The lower shelves of our sweets rack have a bowed front and an open floor of ten parallel bars, 30 mm apart. This is the bar next to the middle, 15 mm off the shelf's centre line. There are two on each of three shelves, so 300 a year.

Measure forward from the bar's rear end. The first 12 mm lie on a flat steel bar and are welded to it. The front end butts against the inside of an upright steel strip and is welded there. The strip is curved to an inside radius of 293 mm, about a point on the shelf's centre line 13 mm behind the datum.

A full shelf holds 25 N. A carton may stand on only four of the ten bars, so reckon with 6.3 N spread along this one. Sag should stay near 2 mm. The finished rack is coated as a whole.

Straight low-carbon wire, cut to length, is all this needs. C10C welds cleanly, and the coating comes later with the rack.

The diameter follows from the sag. Between the flat bar and the strip the wire spans 268 mm. At 3 mm diameter, 6.3 N spread along it bends it by 5 × 6.3 × 268³ / (384 × 205,000 × 3.98) = 1.9 mm, and the stress is 6.3 × 268 / 8 / 2.65 = 80 MPa. A 2.5 mm wire would sag twice as far.

The length comes from the curve: √(293² − 15²) − 13 = 279.6 mm on the wire's axis. At 15 mm off centre, the strip stands 3 degrees from square, so the front end is cut at that angle. A square cut would touch on one side and leave about 0.16 mm open on the other, and a small weld is better with contact across the whole end.

CAD program (build123d, mm):

```python
"""Floor wire A. Its end is mitred to meet the bowed strip."""

import math
from build123d import *

LOW = (Align.CENTER, Align.CENTER, Align.MIN)
BOW_DEEP = 285
BOW_R = 290
RIM_D = 6
WIRE_D = 3
WIRE_PITCH = 30
WIRE_N = 10
BACK_BAR_Y = -14
BOW_CENTRE = BOW_R - BOW_DEEP
WIRE_X = [(k + 0.5) * WIRE_PITCH for k in range(WIRE_N // 2)]
WIRE_START, STRIP_R = BACK_BAR_Y + 6, BOW_R + RIM_D / 2
WIRE_L = [round(WIRE_START - BOW_CENTRE + math.sqrt(STRIP_R ** 2 - x * x) - 0.05, 1) for x in WIRE_X]
WIRE_MITRE = [round(math.degrees(math.asin(x / STRIP_R))) for x in WIRE_X]
k = 0

with BuildPart() as wire:
    Cylinder(WIRE_D / 2, WIRE_L[k] + WIRE_D, align=LOW)
    split(bisect_by=Plane((0, 0, WIRE_L[k]), z_dir=(-math.tan(math.radians(WIRE_MITRE[k])), 0, -1)))

result = wire.part
```
